Upper half of a toy drone's slide-in battery. Datum: joint with the lower half at z = 0, centre line x = 0, y toward the drone's tail; mm.

- Lower half: 27.8 wide, y −15 to 63.5; closed for good after filling. Its four pegs, 1.2 across and 1.5 high, stand at x = ±11.7, y = −12.8 and 61.3. Overall height 11.7.
- Bay: roof rails at z = 6, x = ±5.9 to ±6.9. The tail wall, y 56.25 to 57.5, has its mouth's upper edge at z = 6. The battery must find the mouth easily, stop on the tail, lock by itself, and come out with a pinch of two fingers of no more than about 10 N.
- Pouch cell: 25 wide, y 0 to 46, top at z = 3.1; it needs 0.8 to swell.
- Power socket at the front: nose 11 × 3.4, centred on x = 0, z = 0; the body behind it is 13 × 5.4 and ends at y = −8.
- USB socket through the side at +x: 7.5 × 2.6, centre y = 53.5, z = 0; top of its board's parts at z = 1.3.
- Dropped and pocketed loose. 200,000 a year.

The latch has to be pinched hundreds of times without a separate spring, so it is a tongue of the lid itself, moulded in ABS. The tongue is 15 mm wide, 1.7 thick and 21 long, freed by two 1.2 mm slits. Its barb stands 0.85 mm high between the bay's rails and hooks 0.7 mm behind the tail wall.

Freeing it from a finger's place near y = 60 takes about 8 N, and bends the tongue's root to 8 × 17.5 × 0.85 / 6.1 = 19 MPa, which ABS bears. The tongue's end lands on the lower half after 1.9 mm, which limits its bending in a hard squeeze.

The other walls are 0.95 mm. That leaves the cell 1.8 mm to swell, and 1.05 under the thicker beam that carries the tongue.

The slits lie open over the last 3.5 mm of the pouch, and the 1.9 mm gap under the tongue's end opens toward the charger's board, so with the lid alone a pin or a key's tip in a pocket can pierce the cell or short the board. A polyester film, 0.2 thick with its adhesive and 20 wide, therefore covers both. Before the lid goes on, it is stuck over the pouch from y = 38, on over the board and down to the lower half's floor behind it. It reaches 10 − 8.7 = 1.3 mm past each slit, and just passes between the blocks of the rear pegs. It holds off what a pocket presses in, not a needle driven in on purpose. The cell keeps 1.05 − 0.2 = 0.85 mm under the beam, and needs 0.8.

Three ribs give the fingers grip, and the first of them stops on the tail. The front edge is chamfered to find the mouth. Half of each socket's opening is cut in the joint, so the sockets are simply laid in. The halves are welded by ultrasound. Two flat faces would melt late and in patches, so a ridge 0.3 high and 0.6 wide at its foot runs along the lid's joint face, except at the sockets and the tongue. It stands below z = 0 until it melts into the joint.

The model, in build123d:

```python
"""Battery lid."""

import math
from build123d import *

WALL = 1.0
DRAFT = 0.6
COVE, RIB_COVE = 0.5, 0.3  # radii of inside corners: between walls, and at the roots of ribs and bosses
PLAY = 0.15  # between mouldings that slide on each other
CUT = Mode.SUBTRACT
TAIL = 57.5
TALL_WALL = 1.25
PACK_W = 27.8
PACK_FRONT = -15
PACK_BACK = TAIL + 6
PACK_H = 11.7
PACK_WALL = 0.95
PACK_NOSE = 1
GRIP_RIBS, GRIP_PITCH, GRIP_W, GRIP_H = 3, 2.2, 1.1, 0.8  # above and below the end that stands out; the first ones stop on the tail
LATCH_W = 15
LATCH_T = 1.7
LATCH_ROOT = 42.5
LATCH_GAP = 1.9
LATCH_SLIT = 1.2
BARB_W = 10.6
BARB_H = 0.85
JACK_L = 6
JACK_NOSE_W = 11
JACK_NOSE_H = 3.4
CHARGER_AT = (4.4, 53.5)
USB_W = 7.5
USB_H = 2.6
RIDGE_W, RIDGE_H = 0.6, 0.3  # along the joint face, for the ultrasonic weld


def pair(x, y):
    return [(x, y), (-x, y)]


def oblong(x0, x1, y0, y1, r=0):
    (x0, x1), (y0, y1) = sorted((x0, x1)), sorted((y0, y1))
    return [(x0, y0, r), (x1, y0, r), (x1, y1, r), (x0, y1, r)]


def sided(corners, side):
    """The corners as they are (1), or mirrored to the right side (-1)."""
    return corners if side > 0 else [(-p[0], *p[1:]) for p in reversed(corners)]


def tan(degrees):
    return math.tan(math.radians(degrees))


def outline(corners, z=0, inset=0):
    """A face at height z through corners (x, y, radius), anticlockwise. Its sides move in by inset: one number, or one for the side that leads to each corner."""
    n, edges, ends = len(corners), [], []
    insets = inset if isinstance(inset, list) else [inset] * n
    spots = [Vector(c[0], c[1], z) for c in corners]
    for k, spot in enumerate(spots):
        a, b = (spot - spots[k - 1]).normalized(), (spots[(k + 1) % n] - spot).normalized()
        turn, before, after = a.cross(b).Z, insets[k], insets[(k + 1) % n]
        spot = spot + (b * before - a * after) / turn
        if len(corners[k]) < 3 or not corners[k][2]:
            ends.append((spot, spot))
            continue
        radius = max(corners[k][2] - math.copysign(1, turn) * (before + after) / 2, 0.3)
        half = math.acos(a.dot(b)) / 2
        ends.append((spot - a * radius * math.tan(half), spot + (b - a).normalized() * radius * (1 / math.cos(half) - 1), spot + b * radius * math.tan(half)))
    for k, end in enumerate(ends):
        edges += [Edge.make_line(ends[k - 1][-1], end[0]), *([Edge.make_three_point_arc(*end)] if len(end) == 3 else [])]
    return Face(Wire(edges))


def pad(corners, z0, z1, draft=DRAFT, inset=0, mode=Mode.ADD):
    """An extrusion that has its outline at z0 and narrows toward z1."""
    if not draft:
        return extrude(outline(corners, z0, inset), z1 - z0, dir=(0, 0, 1), mode=mode)
    return loft([outline(corners, z0, inset), outline(corners, z1, inset + abs(z1 - z0) * tan(draft))], ruled=True, mode=mode)


def boss(spots, z0, z1, d, draft=DRAFT, mode=Mode.ADD):
    """Round bosses or holes, d across at z0, that narrow toward z1."""
    height, solids = abs(z1 - z0), []
    for x, y in spots:
        plane = Plane((x, y, z0), x_dir=(0.6, 0.8, 0), z_dir=(0, 0, z1 - z0))
        solids.append(Solid.make_cone(d / 2, d / 2 - height * tan(draft), height, plane) if draft else Solid.make_cylinder(d / 2, height, plane))
    add(solids, mode=mode)


def hole(spots, z0, z1, d, draft=0):
    boss(spots, z0, z1, d, draft, CUT)


def level(edges, z):
    """Those of the edges that lie at height z."""
    return edges.filter_by(lambda e: abs((e @ 0).Z - z) + abs((e @ 0.5).Z - z) < 1e-4)


def pocket(corners, z0, z1, draft, inset, floor, mode=CUT, radius=COVE):
    """A pad whose edges at the height of floor are rounded: cut away, it leaves a cove there."""
    with BuildPart(mode=Mode.PRIVATE) as room:
        pad(corners, z0, z1, draft, inset)
        fillet(level(room.edges(), floor), radius)
    add(room.part, mode=mode)


def rib(corners, crest, floor, inset=0):
    """A rib that has its outline, moved in by inset, at its crest, widens toward the floor, and runs into it in a cove."""
    with BuildPart(mode=Mode.PRIVATE) as body:
        ground = pad(corners, floor, floor + math.copysign(WALL, floor - crest), 0, -1)
        pad(corners, crest, floor, -DRAFT, inset)
        fillet(level(body.edges(), floor) - level(ground.edges(), floor), RIB_COVE)
        add(ground, mode=CUT)
    add(body.part)


def across(profile, x0, x1, mode=Mode.ADD):
    """A side profile (y, z, radius), extruded from x0 to x1."""
    return extrude(Plane.YZ * outline(profile, x0), x1 - x0, dir=(1, 0, 0), mode=mode)


PACK_PEGS = [*pair(PACK_W / 2 - 2.2, PACK_FRONT + 2.2), *pair(PACK_W / 2 - 2.2, PACK_BACK - 2.2)]


def pack_plan():
    return oblong(-PACK_W / 2, PACK_W / 2, PACK_FRONT, PACK_BACK, 1.5)


def pack_ports(way, mode=CUT):
    """The halves of the openings for the power socket and the USB socket."""
    pad(oblong(-JACK_NOSE_W / 2 - 0.05, JACK_NOSE_W / 2 + 0.05, PACK_FRONT - 1, PACK_FRONT + 1.5), 0, way * (JACK_NOSE_H / 2 + 0.05), 0, mode=mode)
    pad(oblong(PACK_W / 2 - 1.5, PACK_W / 2 + 1, CHARGER_AT[1] - USB_W / 2 - 0.15, CHARGER_AT[1] + USB_W / 2 + 0.15), 0, way * (USB_H / 2 + 0.1), 0, mode=mode)


def pack_half(way):
    """What the two halves of the closed case share. Their seam lies at z = 0."""
    skin, floor, inner = way * PACK_H / 2, way * (PACK_H / 2 - PACK_WALL), PACK_W / 2 - PACK_WALL / 2
    pad(pack_plan(), 0, skin, 1)
    pocket(pack_plan(), 0, floor, 1, PACK_WALL, floor)
    pack_ports(way)
    for x, y in PACK_PEGS:
        pad(oblong(x - 1.55, x + 1.55, y - 1.55, y + 1.55), 0, floor, -DRAFT)
    # the nose is chamfered, so that it finds the bay's mouth
    across([(PACK_FRONT + 0.5, floor - way * 1.1), (PACK_FRONT + 1.6, floor), (PACK_FRONT + 0.5, floor)], 1 - inner, inner - 1)
    across([(PACK_FRONT - 1, skin - way * (PACK_NOSE + 1)), (PACK_FRONT + PACK_NOSE + 1, skin + way), (PACK_FRONT - 1, skin + way)], -PACK_W, PACK_W, CUT)
    rib(oblong(-5, 5, PACK_FRONT + JACK_L + 1.1, PACK_FRONT + JACK_L + 2.2), way * 1.6, floor)  # behind the socket
    for k in range(GRIP_RIBS):
        pad(oblong(1.5 - inner, inner - 1.5, TAIL + k * GRIP_PITCH, TAIL + k * GRIP_PITCH + GRIP_W), skin, skin + way * GRIP_H, 3)


top, catch, inner = PACK_H / 2, TAIL - TALL_WALL - PLAY, PACK_W / 2 - PACK_WALL / 2
with BuildPart() as lid:
    pack_half(1)
    hole(PACK_PEGS, 0, top - PACK_WALL, 1.25)
    # the latch: a thick tongue on a beam across the lid. A pinch on the ribs frees its barb; its end lands on the case before it bends too far
    # a film over the pouch and the charger's board keeps pins out that enter by its slits or under its end
    across([(LATCH_ROOT - 6, top - PACK_WALL), (LATCH_ROOT - 4, top - LATCH_T), (LATCH_ROOT, top - LATCH_T), (LATCH_ROOT, top - PACK_WALL)], -inner, inner)
    pad(oblong(-LATCH_W / 2 - 0.5, LATCH_W / 2 + 0.5, LATCH_ROOT, PACK_BACK - PACK_WALL / 2), top - LATCH_T, top - PACK_WALL, 0)
    for side in (1, -1):
        pad(sided(oblong(LATCH_W / 2, LATCH_W / 2 + LATCH_SLIT, LATCH_ROOT, PACK_BACK + 1), side), top + GRIP_H, 0, mode=CUT)
    pad(oblong(-LATCH_W / 2 - 0.5, LATCH_W / 2 + 0.5, PACK_BACK - 2, PACK_BACK + 1), 0, LATCH_GAP, 0, mode=CUT)
    across([(catch - 3.4, top), (catch, top), (catch, top + BARB_H), (catch - 0.4, top + BARB_H)], -BARB_W / 2, BARB_W / 2)
    # the ridge that melts into the joint runs along the middle of the wall, and leaves out the sockets and the tongue
    with BuildPart(mode=Mode.PRIVATE) as ridge:
        pad(pack_plan(), 0, -RIDGE_H, 40, (PACK_WALL - RIDGE_W) / 2)
        pad(pack_plan(), 0, -RIDGE_H, -40, (PACK_WALL + RIDGE_W) / 2, CUT)
        pack_ports(-1)
        pad(oblong(-LATCH_W / 2 - LATCH_SLIT, LATCH_W / 2 + LATCH_SLIT, PACK_BACK - 2, PACK_BACK + 1), 0, -1, 0, mode=CUT)
    add(ridge.part)

result = lid.part
```
